A tie-rod cylinder stands on a flat machine bed on two of these, one at each end; that makes 1,000 a year. One design must fit both ends.

The cylinder's end covers are 70 mm square and the rod axis must lie 45 mm above the bed. Four M8 tie rods on a 52 mm square pass through the foot and clamp it to the cover; with their nuts they stand 9.3 mm out of its outer face. At the front only, a round boss 40 mm in diameter stands 22 mm out of the cover, on the axis. M8 cap screws go down into the bed, which is drilled to suit us.

The cylinder pushes and pulls along its axis with up to 6.9 kN. Assume that one foot may have to take it all.

An angle does the job without a weld, so the foot is sawn from rolled steel angle 6.35 mm thick, then milled and drilled. It is as wide as the cover, 70 mm, and its upright reaches the cover's top.

The cover backs the upright down to 10 mm above the bed, so only a short piece can bend. From there to the middle of the toe is 6.8 mm: 6,870 N × 6.8 / 470 mm³ = 99 MPa. Pulled off the cover, it bends from the lower nuts' edges, a 9.3 mm lever: 136 MPa, still under S235's yield.

The toe is 35 mm long, with two 9 mm holes 44 mm apart and 25 mm from the cover. A cap head, 13 mm wide, then clears the tie rods' ends by 2.9 mm. The 40.3 mm eye passes the front boss and simply stays open at the rear. Tie-rod holes are 8.5 mm.

The angle has a root radius, about 8 mm in this size. It reaches 14.4 mm above the bed, 1.9 mm up under the lower tie-rod nuts, which would sit askew on it. So each of the two lower tie-rod holes has a 16 mm spot face, level with the upright's flat face. It takes in the nut, 15 mm across its corners, ends 1 mm inside the foot's side and leaves the upright its full 6.35 mm.

The model, in OpenSCAD:

```openscad
// Foot G. The origin is on the rod axis at the cover's outer face; Y points up, the bed is at y = -45, and the toe points to +z.

$fn = 96;
eps = 0.01;

height = 45;
square_size = 70;
corner = 8;
nose_d = 40;
ties = 26;
tie_hole = 8.5;

// the foot
width = 70;
toe = 35;
thick = 6.35;
bolts = [22, 25];
hole = 9;

TOE_CORNER = 4;
ROOT_RADIUS = 8;  // of the rolled angle
NUT_SEAT = 16;  // an M8 nut is 15 across its corners
FOOT_PLAY = 0.3;

foot_eye = nose_d + FOOT_PLAY;
top = square_size / 2;
toe_top = thick - height;


// The rolled angle, as (y, z) points.
module angle_section() {
    step = 360 / $fn;
    polygon(concat(
        [[-height, 0], [top, 0], [top, thick], [toe_top + ROOT_RADIUS, thick]],
        [for (a = [270 - step : -step : 180 + step / 2])
            [toe_top + ROOT_RADIUS * (1 + cos(a)), thick + ROOT_RADIUS * (1 + sin(a))]],
        [[toe_top, thick + ROOT_RADIUS], [toe_top, toe], [-height, toe]]
    ));
}

// What a rounding of radius r takes off a corner; the origin is at the rounding's centre.
module corner_waste(r) {
    difference() {
        square(r + eps);
        circle(r);
    }
}

module upright_corner() {
    translate([width / 2 - corner, top - corner, -eps])
        linear_extrude(thick + 2 * eps)
            corner_waste(corner);
}

module toe_corner() {
    translate([width / 2 - TOE_CORNER, toe_top + eps, toe - TOE_CORNER])
        rotate([90, 0, 0])
            linear_extrude(thick + 2 * eps)
                corner_waste(TOE_CORNER);
}

module foot_holes() {
    for (x = [-bolts[0], bolts[0]])
        translate([x, -height - eps, bolts[1]])
            rotate([-90, 0, 0])
                cylinder(d = hole, h = thick + 2 * eps);
    for (x = [-ties, ties], y = [-ties, ties])
        translate([x, y, -eps])
            cylinder(d = tie_hole, h = thick + 2 * eps);
}

// Spot faces in the root for the lower tie rods' nuts, level with the upright's flat face.
module nut_seats() {
    for (x = [-ties, ties])
        translate([x, -ties, thick])
            cylinder(d = NUT_SEAT, h = ROOT_RADIUS);
}


difference() {
    rotate([90, 0, 90])
        linear_extrude(width, center = true)
            angle_section();
    for (side = [0, 1])
        mirror([side, 0, 0]) {
            upright_corner();
            toe_corner();
        }
    translate([0, 0, -eps])
        cylinder(d = foot_eye, h = thick + 2 * eps);
    nut_seats();
    foot_holes();
}
```
